The power button of a laboratory imager is surrounded by a lit ring, which also guides the button. Design that ring; 250 are needed a year.
- Datum: the front panel's outer face, on the button's axis.
- The panel is 5 mm thick and has a 33.4 mm hole.
- The button cap is 27 mm across, stands 1 mm proud and moves 1 mm inward. A spring holds its 30 mm collar against the ring's rear end, 25 mm behind the datum, with 1.5 N.
- Four lamps sit on a board 29 mm behind the datum.
- Two 12 mm bosses stand behind the panel, 27 mm either side of the axis.
- People press the cap at its edge, and it must not jam. They may also push the ring itself with 50 N.
- Wiped with water and 70% ethanol, at 15 to 30 °C.

One clear piece can be both lamp window and bearing. The ring is turned from polycarbonate and polished so that light passes from its back to its front.

The 27.15 mm bore leaves the cap 0.15 mm of play and is 26 mm long, about the cap's own diameter. Pressed fully in, the cap still has 25 mm of guidance. With friction of 0.3 it would jam only if pressed 25/(2 × 0.3) = 42 mm off its axis, and its edge is at 13.5 mm.

The front is 33 mm across and stands 1 mm proud, level with the cap. Behind the panel the ring widens to 39 mm, 1.5 mm clear of the bosses. The cap's collar covers the rear face only up to 30 mm, so the lamps shine into the rest.

The shoulder is bonded to the panel's back over 318 mm². A 50 N push on the ring loads the bond with 0.16 MPa on average. Polycarbonate under repeated ethanol wiping is to be tested.

The part in OpenSCAD (millimetres):

```openscad
// Light ring.

$fn = 96;

WALL = 5;
GAP = 0.5;
RING_D = 33;
BUTTON_PROUD = 1;
RING_BORE = 27.15;
RING_FLANGE = [39, 20];

bore = RING_BORE / 2;
back = -WALL - RING_FLANGE[1];

// A body of revolution from its half section, as [radius, z].
module turned(points) {
    rotate_extrude() polygon(points);
}

turned([
    [bore, back],
    [RING_FLANGE[0] / 2, back],
    [RING_FLANGE[0] / 2, -WALL],
    [RING_D / 2, -WALL],
    [RING_D / 2, BUTTON_PROUD - GAP],
    [RING_D / 2 - GAP, BUTTON_PROUD],
    [bore, BUTTON_PROUD]
]);
```
